Setting a rotary table by hand, this worm turns a bronze wheel of 90 teeth by one tooth a turn and must hold it when the hand lets go. The wheel is made for a right-hand worm of module 4, 20° pressure angle, 5° lead angle and 53.9 mm outside diameter, on an axis 200.6 mm from its own; it is 363.4 mm across and 24 mm wide. The worm sits on a shaft seat of 25.03 mm, in which a parallel key of 5 × 5 × 25 mm stands 2 mm proud, with the middle of its thread opposite the wheel's axis. From there, a 30 mm shoulder of the shaft bears at 28 mm on one side, and a thrust bearing washer, 25 × 42 mm, at 40 mm on the other. Hand torque reaches 14 Nm, in grease. Forty a year are needed, and worn ones must be replaceable.

One tooth a turn means a single start, and the 5° lead angle holds the wheel as long as friction stays above about 0.08. The flanks slide all the time, so the worm is 31CrMoV9, nitrided and polished, against the softer bronze.

Bore and thread are turned in one chucking, so the thread runs true to the shaft. The thread is 56 mm long, 4.4 turns, and reaches the shoulder. On the other side a plain 35 mm hub carries on for 12 mm, so the thrust washer bears on a flat ring and not on a broken thread end.

The 25 mm bore is a press fit, with 0.03 mm of interference, and a 5 mm keyway carries the torque. Under the thread's root 5.4 mm of steel is left, and 3.1 mm over the keyway.

The model, in build123d:

```python
"""Worm."""

import math
from collections import namedtuple
from build123d import *

Turned = namedtuple("Turned", "outside inside grooves", defaults=((), ()))  # (radius, z) outlines; grooves as (root diameter, z, width)


def tan(angle):
    return math.tan(math.radians(angle))


def steps(z, *rungs, edge=0.5):
    """Outline of a stepped shaft from (diameter, end) rungs, with its edges broken; of a bore, if edge is negative."""
    points, sizes = [], [None, *(d for d, _ in rungs), None]
    for before, (d, end), after in zip(sizes, rungs, sizes[2:]):
        first, last = (edge * bool(d and (other is None or (d - other) / edge > 2)) for other in (before, after))
        points += [(d / 2 - first, z), (d / 2, z + abs(first)), (d / 2, end - abs(last)), (d / 2 - last, end)]
        z = end
    return list(dict.fromkeys(points))


class WormPair:
    """A right-hand worm and its throated wheel, 20 degrees."""

    def __init__(self, module, starts, teeth, helix, length, face, shift=0, backlash=0.2):
        self.module, self.starts, self.teeth, self.helix, self.length, self.face = module, starts, teeth, helix, length, face
        self.shift, self.backlash, self.ratio = shift, backlash, starts / teeth
        self.lead = math.pi * module * starts / math.cos(math.radians(helix))
        self.worm_r, self.wheel_r = self.lead / tan(helix) / math.tau, self.lead / self.ratio / math.tau
        self.centres = self.worm_r + self.wheel_r + shift * module
        self.worm_d, self.wheel_d = 2 * (self.worm_r + module), 2 * (self.wheel_r + (1 + shift) * module)
        self.depth = 2.25 * module
        self.root_width = self.lead / starts / 2 - 2.5 * module * tan(20)


TABLE_GEAR = WormPair(4, 1, 90, 5, 56, 24, shift=-0.75)
SLEEVE_START = 51


def block(x, y, z, mode=Mode.ADD):
    with Locations((x[0], y[0], z[0])):
        return Box(x[1] - x[0], y[1] - y[0], z[1] - z[0], align=Align.MIN, mode=mode)


def spin(points, mode=Mode.ADD):
    with BuildSketch(Plane.XZ) as section:
        with BuildLine():
            Polyline(*points, close=True)
        make_face()
    revolve(section.sketch, Axis.Z, mode=mode)


def turn(shape):
    (_, z0), (_, z1) = shape.outside[0], shape.outside[-1]
    spin([(0, z0), *shape.outside, (0, z1)])
    if shape.inside:
        spin([(0, shape.inside[0][1]), *shape.inside, (0, shape.inside[-1][1])], Mode.SUBTRACT)
    for d, z, width in shape.grooves:
        spin([(d / 2, z), (d, z), (d, z + width), (d / 2, z + width)], Mode.SUBTRACT)


def cut_thread(pair):
    """The worm's groove about z = 0, where a crest points along +x."""
    root, pitch = pair.worm_d / 2 - pair.depth, pair.lead / pair.starts
    half, deep = pair.root_width / 2, pair.depth + 0.3
    with BuildSketch(Plane.XZ) as groove:
        Polygon((root, -half), (root + deep, -half - deep * tan(20)), (root + deep, half + deep * tan(20)), (root, half), align=None)
    one = Solid.sweep(groove.sketch.face(), Wire([Edge.make_helix(pair.lead, pair.lead, root)]), is_frenet=True)
    reach = math.ceil(pair.length / 2 / pitch + 0.5)
    for k in range(-reach - pair.starts, reach):
        add(Pos(0, 0, (k + 0.5) * pitch) * one, mode=Mode.SUBTRACT)


WORM_START, WORM_END, WORM_BORE, WORM_HUB_D = -TABLE_GEAR.length / 2, SLEEVE_START - 11, 25, 35
TABLE_WORM = Turned(steps(WORM_START, (TABLE_GEAR.worm_d, -WORM_START), (WORM_HUB_D, WORM_END)), steps(WORM_START, (WORM_BORE, WORM_END), edge=-0.5))
WORM_KEYWAY = (5, WORM_BORE / 2 + 2.3)

with BuildPart() as worm:
    turn(TABLE_WORM)
    cut_thread(TABLE_GEAR)
    block((0, WORM_KEYWAY[1]), (-WORM_KEYWAY[0] / 2, WORM_KEYWAY[0] / 2), (WORM_START, WORM_END), Mode.SUBTRACT)

result = worm.part
```
